Between the shoulder and elbow of a 5 kg robot arm, this piece joins two end flanges whose shoulders stand 285 mm apart. Each flange has a spigot of 82.88 mm diameter, 20 mm long, with holes for three 3 mm cross pins 9 mm from its shoulder, at 0°, 135° and 225°, alike at both ends. A rubber boot made for a 90 mm diameter closes round each end, and a wiring loom runs through the middle. The drive's peak bends the piece with 150 N m and a sudden brake stop with 250 N m. The payload hangs up to 815 mm beyond its middle, so stiffness matters. 1,500 a year, indoors.

Stiffness decides here, not strength. A drawn 6061-T6 tube of 90 mm outside and 82 mm bore has a second moment of 1.0 million mm⁴. The payload's 40 N m at mid-length bends it by 0.17 mrad, which is about 0.13 mm at the load, for 0.8 kg of tube.

A drawn bore isn't true enough for a bond, so both ends are bored to 83 mm. That leaves 0.06 mm of adhesive all round the spigots. The seats are 21 mm deep, 1 mm more than the spigots, so the tube's ends meet the shoulders first. At a seat, 250 N m gives 250,000 / 19,800 = 13 MPa. Even three times that at the edge of a pin hole is far below yield.

The pin holes of both ends are reamed to 3.03 mm in one jig, which keeps the flanges in line about the tube's axis.

The part in FreeCAD (millimetres):

```python
"""Upper arm tube."""

import math
import FreeCAD as App
import Part
from FreeCAD import Vector

UPPER_ARM = 425
LEAD = 0.5  # lead-in chamfer
DOWEL = 3
SNUG = 0.03
JOINT_FACE = 64
ARM_TUBE_D = 90
ARM_TUBE_BORE, ARM_TUBE_SEAT = 82, 83
ARM_FLANGE = 6
ARM_SPIGOT = 20
ARM_PIN_ANGLES, ARM_PIN_Z = (0, 135, 225), 9  # cross pins under the rubber boots clock and lock the bonded flanges; they fit one way only
ARM_TUBE = UPPER_ARM - 2 * (JOINT_FACE + ARM_FLANGE)


def polar(radius, angle):
    return radius * math.cos(math.radians(angle)), radius * math.sin(math.radians(angle))


def link_tube(outside, bore, seat, length, depths):
    """Drawn tube with a bored seat at each end."""
    low, high = depths[0], length - depths[1]
    outer_r, bore_r, seat_r = outside / 2, bore / 2, seat / 2
    profile = [
        (seat_r, LEAD), (seat_r + LEAD, 0),
        (outer_r - LEAD, 0), (outer_r, LEAD),
        (outer_r, length - LEAD), (outer_r - LEAD, length),
        (seat_r + LEAD, length), (seat_r, length - LEAD),
        (seat_r, high), (bore_r, high), (bore_r, low), (seat_r, low),
    ]
    points = [Vector(r, 0, z) for r, z in profile]
    face = Part.Face(Part.makePolygon(points + points[:1]))
    return face.revolve(Vector(0, 0, 0), Vector(0, 0, 1), 360)


def pin_holes(diameter, angles, heights, d, depth):
    return [
        Part.makeCylinder(d / 2, depth + 1, Vector(*polar(diameter / 2 - depth, angle), z), Vector(*polar(1, angle), 0))
        for z in heights for angle in angles
    ]


tube = link_tube(ARM_TUBE_D, ARM_TUBE_BORE, ARM_TUBE_SEAT, ARM_TUBE, [ARM_SPIGOT + 1] * 2)
holes = pin_holes(ARM_TUBE_D, ARM_PIN_ANGLES, (ARM_PIN_Z, ARM_TUBE - ARM_PIN_Z), DOWEL + SNUG, 5)

result = tube.cut(holes)
Part.show(result)
```
